The part hangs a rover's wheel from its steering arm; sixteen are made a year. Heights are from the wheel's axle, distances inboard from the vertical steering axis, which passes through mid-tread. The hub drive's back is a flat face 33 mm inboard, with a 10 mm register on the axle and M4 threads 7.5 mm to each side, 12 mm above and below. The arm's heel is a face 36 mm inboard, 48 mm wide, from 88.5 to 110.5 mm up. It has M4 threads at 106.5 mm (centre and 15 mm either side) and at 93.5 mm (15 mm either side). An 11 mm cable sleeve crosses from inboard to the hub about 55 mm up. The part must turn within 48 mm of the steering axis to pass the body. A landing pushes 700 N up at mid-tread.

The two faces lie 3 mm apart in depth, and little room is left behind them. A flat plate fits: 8 mm of 6061, milled, with a 3 mm rebate where it laps the heel.

Its head is 48 mm wide like the heel, and it tapers to 26 mm at the foot. A tapered window lets the sleeve through, about 18 mm wide where it crosses. A short spigot centres the hub drive.

The landing acts 38.5 mm from the middle of the 5 mm lap. At the lower screw row, with two holes taken off, 27 N m gives about 175 MPa even if the heel shares none of it. 6061-T6 yields at 276 MPa.

The inboard corners sweep the widest circle. Sharp, they would reach 47.5 mm. A 1.5 mm chamfer brings that to 46.8 mm, and it also spares the sleeve at the window's edge.

CAD program (OpenSCAD, mm):

```openscad
// Leg. y is the height above the wheel's axle; z points outboard from the inboard face, which lies 41 mm inboard of the steering axis.

$fn = 96;
eps = 0.01;

PIVOT_Z = 191;
TYRE_R = 100;
AXLE_Z = TYRE_R - PIVOT_Z;
CLEAR_M4 = 4.5;
NOSE_LOW = 65;
CHANNEL_R = 3.2;
DRIVE_L = 29;
CAP_H = 18.5;
CAP_GROOVE = 1;
CAP_Z = NOSE_LOW + CAP_GROOVE - CAP_H;
STEER_Z = CAP_Z - DRIVE_L;
ARM_T = 8;
ARM_RECESS = 1;
ARM_Z = STEER_Z + ARM_RECESS - ARM_T;
LEG_T = 8;
LEG_W = 48;
LEG_FOOT_W = 26;
LEG_FOOT = -20;
LEG_WAIST = 85;
LEG_TOP = ARM_Z + ARM_T - AXLE_Z;
LEG_REBATE = 3;
LEG_PILOT = 10;
LEG_PILOT_L = 1.5;
LEG_WINDOW = [[4.5, 23], [12.5, 81]];
LEG_EDGE = 1.5;
LAP_H = 22;
LEG_TOP_SCREWS = [for (x = [-15, 0, 15]) [x, ARM_T / 2]];  // down from the top
LEG_HEEL_SCREWS = [for (x = [-15, 15]) [x, 17]];  // down from the top
LEG_FOOT_SCREWS = [for (x = [-7.5, 7.5], y = [-12, 12]) [x, y]];

// A closed outline from its +x half.
function both_ends(half) =
    concat(half, [for (i = [len(half) - 1 : -1 : 0]) [-half[i][0], half[i][1]]]);

function on_leg(row) = [for (p = row) [p[0], LEG_TOP - p[1]]];

module sink(d, depth) {
    translate([0, 0, -depth - eps])
        cylinder(d = d, h = depth + 2 * eps);
}

module spigot(d, length, lead) {
    translate([0, 0, -eps])
        cylinder(d = d, h = length - lead + eps);
    translate([0, 0, length - lead])
        cylinder(r1 = d / 2, r2 = d / 2 - lead, h = lead);
}

// Convex corners rounded to radius, then the whole outline grown by grow.
module rounded(corners, radius, grow = 0) {
    offset(r = radius + grow)
        offset(delta = -radius)
            polygon(corners);
}

module leg_outline(over = 0, grow = 0) {
    rounded(both_ends([
        [LEG_FOOT_W / 2, LEG_FOOT],
        [LEG_W / 2, LEG_WAIST],
        [LEG_W / 2, LEG_TOP + over]
    ]), 2, grow);
}

module leg_window(grow = 0) {
    rounded(both_ends(LEG_WINDOW), CHANNEL_R, grow);
}

// Chamfered for the sleeve, and to pass the body's corner; it runs out at the top
module leg_plate() {
    intersection() {
        hull() {
            linear_extrude(LEG_T)
                leg_outline(LEG_T, -LEG_EDGE);
            translate([0, 0, LEG_EDGE])
                linear_extrude(LEG_T - LEG_EDGE)
                    leg_outline(LEG_T);
        }
        translate([0, 0, -eps])
            linear_extrude(LEG_T + 2 * eps)
                leg_outline();
    }
}

module window_cut() {
    translate([0, 0, -eps])
        linear_extrude(LEG_T + 2 * eps)
            leg_window();
    hull() {
        translate([0, 0, -eps])
            linear_extrude(eps)
                leg_window(LEG_EDGE);
        linear_extrude(LEG_EDGE)
            leg_window();
    }
}

module leg() {
    difference() {
        union() {
            leg_plate();
            translate([0, 0, LEG_T])
                spigot(LEG_PILOT - 0.04, LEG_PILOT_L, 0.3);
        }
        window_cut();
        translate([-LEG_W, LEG_TOP - LAP_H, LEG_T - LEG_REBATE])
            cube([2 * LEG_W, 2 * LAP_H, LEG_REBATE + eps]);
        for (p = concat(on_leg(concat(LEG_TOP_SCREWS, LEG_HEEL_SCREWS)), LEG_FOOT_SCREWS))
            translate([p[0], p[1], LEG_T])
                sink(CLEAR_M4, LEG_T);
    }
}

leg();
```
